Middle shell of a position servo; it carries motor, angle sensor and gears. Millimetres; x, y from the body's centre, z from its standing plane. 20,000 a year, in dust.
- Passes a 67×31 opening.
- Cover below: edge z=3, lip 63.7×27.8 to z=5. Top above: edge z=38.8, recess 63.9×28 to z=40. O-rings of 1 mm cord between.
- Ø2.2 screws: x=±30 and −8.2, y=±12.05.
- Motor, x=11: Ø24.4, face z=35.2, boss Ø6.4, M3 holes y=±8.5, key hole Ø2.3 at x=19.5; pinion Ø5.1 to z=40.4.
- Sensor, x=−18.05: 13 square, 6.5 deep, face z=35.2, Ø4 shaft upward, collar Ø6×1.2, peg Ø1.5×0.8 at x=−23.05.
- Bearing 8×14×4, x=−18.05, from z=40.6: 270 N sideways.
- Bush Ø5, x=−1.6, from z=36.
- Pin Ø3, x=11.9, from z=42, inside a gear's Ø10.6 hollow with its roof at z=47.1.
- Wheel Ø21.7, x=−1.6, z=38.5–40.1, lowered from above.
- Circuit board's top z=3.8; lead at x=−33, z=5.5, in a rubber grommet with a 6.8×3.6 neck.

So many seats at fixed heights call for one moulding, in PA6-GF30 for stiffness. A 1.8 mm deck divides it: gears above, motor and sensor below. Everything draws along z, and the walls have 0.5° of draft.

The bearing sits on a hollow post. At the post's foot, Ø9.4 with a 4.5 mm bore, 270 N × 5.6 mm gives 20 MPa. The ring's seat is 0.05 mm oversize, so it grips.

The Ø3 pin stands almost above the motor's pinion, so a hood with a 1.4 mm roof bridges the pinion and carries the pin in a boss. The hood's side is cut flat where the Ø21.7 wheel comes down past it.

Two curved walls, 14 mm deep, cradle the motor with 0.15 mm of play a side at the deck. A peg enters its key hole, so it fits one way only. Tubes guide the case screws, and a rib on each reaches down to hold the board. Seam edges at z=3.8 and 38 leave 0.8 mm for each O-ring, which squeezes the cord by a fifth.

CAD program (CadQuery, mm):

```python
"""Middle case."""

import math
import cadquery as cq


class Gear:
    def __init__(self, module, teeth, shift=0.0):
        self.module, self.teeth, self.shift = module, teeth, shift


CASE_L = 66.1
CASE_W = 30.2
CORNER_R = 1.5
WALL, DRAFT, LEAD_IN = 1.7, 0.5, 0.3
LOWER_SEAM_Z, UPPER_SEAM_Z, SEAM_GAP = 3.0, 38.0, 0.8
MIDDLE_Z = LOWER_SEAM_Z + SEAM_GAP
LIP_INSET, LIP_T, LIP_H, LIP_PLAY = 1.2, 1.0, 2.0, 0.08  # spigot lips of both seams
LOWER_LIP_Z, UPPER_LIP_Z = LOWER_SEAM_Z + LIP_H, UPPER_SEAM_Z + LIP_H
SCREW_X, SCREW_MID_X, SCREW_Y = 30.0, -8.2, 12.05
SCREWS = [(x, side * SCREW_Y) for x in (-SCREW_X, SCREW_MID_X, SCREW_X) for side in (-1, 1)]
SCREW_CLEAR_D, SCREW_PILOT_D, SCREW_BOSS_D = 2.4, 1.85, 4.4
SCREW_TUBE_D, SCREW_TUBE_BORE = 5.8, 3.3
MOTOR_PINION, WHEEL_1 = Gear(0.4, 10, 0.4), Gear(0.4, 53, -0.4)
PINION_2 = Gear(0.5, 11, 0.2)
WHEEL_3 = Gear(0.5, 43, -0.2)
PINION_3, OUTPUT_WHEEL = Gear(0.7, 12, 0.1), Gear(0.7, 35, -0.1)
OUTPUT_X = -CASE_L / 2 + 15
CENTRE_X = OUTPUT_X + OUTPUT_WHEEL.module * (OUTPUT_WHEEL.teeth + PINION_3.teeth) / 2
SECOND_X = CENTRE_X + WHEEL_3.module * (WHEEL_3.teeth + PINION_2.teeth) / 2
MOTOR_X = CENTRE_X + WHEEL_1.module * (WHEEL_1.teeth + MOTOR_PINION.teeth) / 2
DECK_Z0, DECK_Z1 = 35.2, 37.0
CENTRE_PIN_L = 20
SECOND_PIN_L = 14
PIN_END_PLAY = 0.5
BUSH_D = 5.0
BUSH_L = 2.4
BUSH_BOSS_D = 8.0
BUSH_PROUD = 0.3
BUSH_PRESS = 0.04
LOWER_BUSH_Z = 36.0
PIN_CEILING_Z = LOWER_BUSH_Z + CENTRE_PIN_L + PIN_END_PLAY
SECOND_PIN_Z = PIN_CEILING_Z - PIN_END_PLAY - SECOND_PIN_L
UPPER_BUSH_Z = PIN_CEILING_Z - BUSH_L
FLOAT = 0.1
WHEEL_GAP = 0.5
WHEEL_3_T = 3.2
SPIGOT_2_L = 3.2
PINION_2_L = SPIGOT_2_L + WHEEL_GAP + WHEEL_3_T
PINION_2_Z = UPPER_BUSH_Z - FLOAT - PINION_2_L
HOOD_D, HOOD_BOSS_D, HOOD_BORE, HOOD_OPEN, HOOD_CEILING_Z, HOOD_T = 9.2, 5.8, 3.03, 1.5, 40.9, 1.4
HOOD_TOP_Z = PINION_2_Z - 2 * FLOAT
LOWER_BEARING_BORE, LOWER_BEARING_WIDTH = 8, 4
LOWER_BEARING_Z = 40.6
POST_SHOULDER_D = 9.4
POST_BORE = 4.4
POST_ROOT_R = 0.8
POST_PRESS = 0.05
MOTOR_D = 24.4
MOTOR_BOSS_D = 6.4
MOTOR_SCREW_Y = 8.5
MOTOR_SCREW_CLEAR_D = 3.2
MOTOR_PEG_X, MOTOR_PEG_D, MOTOR_PEG_H, PEG_PLAY = 8.5, 2.0, 1.5, 0.3  # a peg of the deck in the can's third hole fixes the polarity
CRADLE_PLAY, CRADLE_T, CRADLE_H, CRADLE_OPEN = 0.15, 1.3, 14.0, 7.5
POT_W, POT_H, POT_COLLAR_D, POT_COLLAR_H, POT_PLAY, POT_WALL = 13.0, 6.5, 6.0, 1.2, 0.1, 1.3
POT_PEG_X, POT_PEG_D, POT_PEG_H = -5.0, 1.5, 0.8  # its locating peg seats one way only
POT_SCREW_Y = 8.8
POT_SCREW_L = 6
POT_PROUD = 0.15  # of its seat, so that the screws' heads clamp it
BOARD_T = 1.0
BOARD_Z = 2.8
BOARD_NOTCH_R = 2.7
BOARD_RIB_L, BOARD_RIB_T, BOARD_NIP = 4.3, 1.4, 0.04
LEAD_Z = 5.5
GROMMET_NOTCH_W, GROMMET_NOTCH_H = 6.6, 2 * (LEAD_Z - MIDDLE_Z)


def lean(height):
    """What a drafted wall gives way over that height."""
    return height * math.tan(math.radians(DRAFT))


def outline(inset=0.0):
    """The case's plan, drawn in by inset."""
    return (
        cq.Sketch()
        .rect(CASE_L - 2 * inset, CASE_W - 2 * inset)
        .vertices()
        .fillet(max(CORNER_R - inset, 0.8))
    )


def discs(diameter, places):
    return cq.Sketch().push(places).circle(diameter / 2)


def panel(x0, x1, y0, y1, radius):
    return (
        cq.Sketch()
        .push([((x0 + x1) / 2, (y0 + y1) / 2)])
        .rect(x1 - x0, y1 - y0)
        .reset()
        .vertices()
        .fillet(radius)
    )


def drafted(plan, z0, z1, bevel=0.0):
    """The plan (symmetrical about x) at z0, extruded to z1 with draft; its far edge is chamfered by bevel."""
    body = cq.Workplane("XY").placeSketch(plan).extrude(abs(z1 - z0), taper=DRAFT)
    if bevel:
        body = body.faces(">Z").edges().chamfer(bevel)
    if z1 < z0:
        body = body.rotate((0, 0, 0), (1, 0, 0), 180)
    return body.translate((0, 0, z0))


def turned(profile):
    """A profile of (radius, z) revolved about z."""
    return cq.Workplane("XZ").polyline(profile).close().revolve(360, (0, 0, 0), (0, 1, 0))


def seat(x, y, diameter, mouth_z, floor_z, draft=False):
    """A bore with a lead-in at its mouth; one that fits something is straight."""
    r, way = diameter / 2, 1 if floor_z > mouth_z else -1
    floor_r = r - draft * lean(abs(floor_z - mouth_z))
    return turned(
        [(0, mouth_z), (r + LEAD_IN, mouth_z), (r, mouth_z + way * LEAD_IN), (floor_r, floor_z), (0, floor_z)]
    ).translate((x, y, 0))


def root_blend(diameter, radius):
    """The round between a post and the floor z = 0 that it stands on."""
    r = diameter / 2 - 0.05
    mid = radius * (1 - math.sqrt(0.5))
    return (
        cq.Workplane("XZ")
        .moveTo(0, 0)
        .lineTo(r + radius, 0)
        .threePointArc((r + mid, mid), (r, radius))
        .lineTo(0, radius)
        .close()
        .revolve(360, (0, 0, 0), (0, 1, 0))
    )


def root_d(gear):
    return gear.module * (gear.teeth - 2.5 + 2 * gear.shift)


def notch_for_grommet():
    return cq.Workplane("XY", origin=(-CASE_L / 2, 0, MIDDLE_Z)).box(
        4 * WALL, GROMMET_NOTCH_W, GROMMET_NOTCH_H, centered=(True, True, False)
    )


def middle_skin():
    """The middle case as its upper mould half forms it: walls, lip and all that stands on the deck."""
    post_r, post_top = (LOWER_BEARING_BORE + POST_PRESS) / 2, LOWER_BEARING_Z + LOWER_BEARING_WIDTH - 0.2
    boss_r, ring_r = HOOD_BOSS_D / 2, root_d(PINION_2) / 2
    # only the plain ring inside the second pinion's teeth bears on its boss
    hood_boss = turned([
        (0, HOOD_CEILING_Z),
        (boss_r, HOOD_CEILING_Z),
        (boss_r - lean(HOOD_TOP_Z - HOOD_CEILING_Z), HOOD_TOP_Z - boss_r + ring_r),
        (ring_r, HOOD_TOP_Z),
        (0, HOOD_TOP_Z),
    ]).translate((SECOND_X, 0, 0))
    hood = (
        drafted(discs(HOOD_D, [(MOTOR_X, 0)]), DECK_Z1, HOOD_CEILING_Z + HOOD_T)
        .union(hood_boss)
        .cut(drafted(panel(CENTRE_X, MOTOR_X - HOOD_OPEN + lean(HOOD_TOP_Z - DECK_Z1), -HOOD_D, HOOD_D, 1), HOOD_TOP_Z, DECK_Z1))
        .cut(seat(SECOND_X, 0, HOOD_BORE, HOOD_TOP_Z, SECOND_PIN_Z))
    )
    skin = drafted(outline(), MIDDLE_Z, UPPER_SEAM_Z).union(
        drafted(outline(LIP_INSET), UPPER_SEAM_Z, UPPER_LIP_Z, bevel=0.2)
    )
    # The deck and what stands on it
    screw_bosses = drafted(discs(SCREW_BOSS_D - 2 * LEAD_IN / 3, SCREWS), DECK_Z1, UPPER_LIP_Z).intersect(
        drafted(outline(LIP_INSET + LIP_T / 2), DECK_Z1, UPPER_LIP_Z)
    )
    skin = (
        skin.cut(drafted(outline(LIP_INSET + LIP_T), UPPER_LIP_Z, DECK_Z1))
        .union(screw_bosses)
        .union(drafted(discs(BUSH_BOSS_D, [(CENTRE_X, 0)]), DECK_Z1, LOWER_BUSH_Z + BUSH_L - BUSH_PROUD))
    )
    # Post of the lower bearing
    post = turned(
        [(0, DECK_Z1), (post_r, DECK_Z1), (post_r, post_top - LEAD_IN), (post_r - LEAD_IN, post_top), (0, post_top)]
    ).translate((OUTPUT_X, 0, 0))
    skin = (
        skin.union(drafted(discs(POST_SHOULDER_D, [(OUTPUT_X, 0)]), DECK_Z1, LOWER_BEARING_Z))
        .union(root_blend(POST_SHOULDER_D, POST_ROOT_R).translate((OUTPUT_X, 0, DECK_Z1)))
        .union(post)
        .union(hood)
        .cut(seat(CENTRE_X, 0, BUSH_D - BUSH_PRESS, LOWER_BUSH_Z + BUSH_L - BUSH_PROUD, LOWER_BUSH_Z))
    )
    screw_holes = (
        cq.Workplane("XY", origin=(0, 0, DECK_Z0))
        .pushPoints(SCREWS)
        .circle(SCREW_CLEAR_D / 2)
        .extrude(UPPER_LIP_Z - DECK_Z0)
    )
    return skin.cut(screw_holes)


def pinion_room():
    """The motor's pilot hole, which runs on under the hood"""
    r = MOTOR_BOSS_D / 2 + 0.03
    return turned([
        (0, DECK_Z0),
        (r + LEAD_IN, DECK_Z0),
        (r, DECK_Z0 + LEAD_IN),
        (r, DECK_Z1),
        (r - 0.15, HOOD_CEILING_Z),
        (0, HOOD_CEILING_Z),
    ]).translate((MOTOR_X, 0, 0))


def motor_peg():
    r, tip_z = MOTOR_PEG_D / 2, DECK_Z0 - MOTOR_PEG_H
    return turned([
        (0, DECK_Z0),
        (r, DECK_Z0),
        (r - lean(MOTOR_PEG_H - LEAD_IN), tip_z + LEAD_IN),
        (r - lean(MOTOR_PEG_H) - LEAD_IN, tip_z),
        (0, tip_z),
    ]).translate((MOTOR_X + MOTOR_PEG_X, 0, 0))


pot_z, pocket, cradle_z = DECK_Z0 - POT_H + POT_PROUD, POT_W / 2 + POT_PLAY, DECK_Z0 - CRADLE_H
pot_screws = [(OUTPUT_X, side * POT_SCREW_Y) for side in (-1, 1)]
bore_d = MOTOR_D + 2 * CRADLE_PLAY

# two curved walls, each tied to both sides
cradle_open = CRADLE_OPEN + lean(CRADLE_H)
cradle = (
    drafted(discs(bore_d + 2 * CRADLE_T, [(MOTOR_X, 0)]), DECK_Z0, cradle_z)
    .union(drafted(panel(MOTOR_X - CRADLE_OPEN - CRADLE_T, MOTOR_X + CRADLE_OPEN + CRADLE_T, -CASE_W, CASE_W, 1), DECK_Z0, cradle_z))
    .cut(drafted(panel(MOTOR_X - cradle_open, MOTOR_X + cradle_open, -2 * CASE_W, 2 * CASE_W, 1), cradle_z, DECK_Z0))
    .cut(drafted(discs(bore_d + 2 * lean(CRADLE_H), [(MOTOR_X, 0)]), cradle_z, DECK_Z0))
)

pot_seat = drafted(
    panel(OUTPUT_X - pocket - POT_WALL, OUTPUT_X + pocket + POT_WALL, -pocket - POT_WALL, pocket + POT_WALL, 1.5), DECK_Z0, pot_z
).union(drafted(discs(SCREW_BOSS_D + 0.2, pot_screws), DECK_Z0, pot_z))
pocket += lean(POT_H)
pot_seat = pot_seat.cut(drafted(panel(OUTPUT_X - pocket, OUTPUT_X + pocket, -pocket, pocket, 0.5), pot_z, DECK_Z0))

# each points diagonally inward from its screw
rib_places = [
    cq.Location((x, y, 0), (0, 0, math.degrees(math.atan2(-y / abs(y), -x / abs(x)))))
    * cq.Location((BOARD_RIB_L / 2, 0, 0))
    for x, y in SCREWS
]
rib_plan = cq.Sketch().push(rib_places).rect(BOARD_RIB_L, BOARD_RIB_T).reset().vertices().fillet(0.4)
board_ribs = drafted(rib_plan, DECK_Z0, BOARD_Z + BOARD_T - BOARD_NIP).cut(
    drafted(discs(2 * BOARD_NOTCH_R + FLOAT, SCREWS), BOARD_Z, LOWER_LIP_Z)
)

room = (
    drafted(outline(WALL + 0.1), LOWER_LIP_Z, DECK_Z0)
    .cut(motor_peg())
    .cut(drafted(discs(SCREW_TUBE_D, SCREWS), DECK_Z0, LOWER_LIP_Z))
    .cut(cradle)
    .cut(pot_seat)
)

motor_screw_holes = (
    cq.Workplane("XY", origin=(0, 0, DECK_Z0))
    .pushPoints([(MOTOR_X, side * MOTOR_SCREW_Y) for side in (-1, 1)])
    .circle(MOTOR_SCREW_CLEAR_D / 2)
    .extrude(DECK_Z1 - DECK_Z0)
)
case = (
    middle_skin()
    .cut(room)
    .cut(drafted(outline(LIP_INSET - LIP_PLAY), MIDDLE_Z, LOWER_LIP_Z))
    .union(board_ribs)
    .cut(drafted(discs(SCREW_TUBE_BORE, SCREWS), LOWER_LIP_Z, DECK_Z0))
    .cut(pinion_room())
    .cut(notch_for_grommet())
    .cut(motor_screw_holes)
    .cut(seat(OUTPUT_X, 0, POT_COLLAR_D + 0.05, DECK_Z0, DECK_Z0 + POT_COLLAR_H + 0.1))
    .cut(seat(OUTPUT_X + POT_PEG_X, 0, POT_PEG_D + PEG_PLAY, DECK_Z0, DECK_Z0 + POT_PEG_H + 2 * FLOAT))
    .cut(drafted(discs(POST_BORE + 0.1, [(OUTPUT_X, 0)]), DECK_Z0, LOWER_BEARING_Z + LOWER_BEARING_WIDTH))
)
for x, y in pot_screws:
    case = case.cut(seat(x, y, SCREW_PILOT_D, pot_z, pot_z + POT_SCREW_L + 0.8, draft=True))

result = case
```
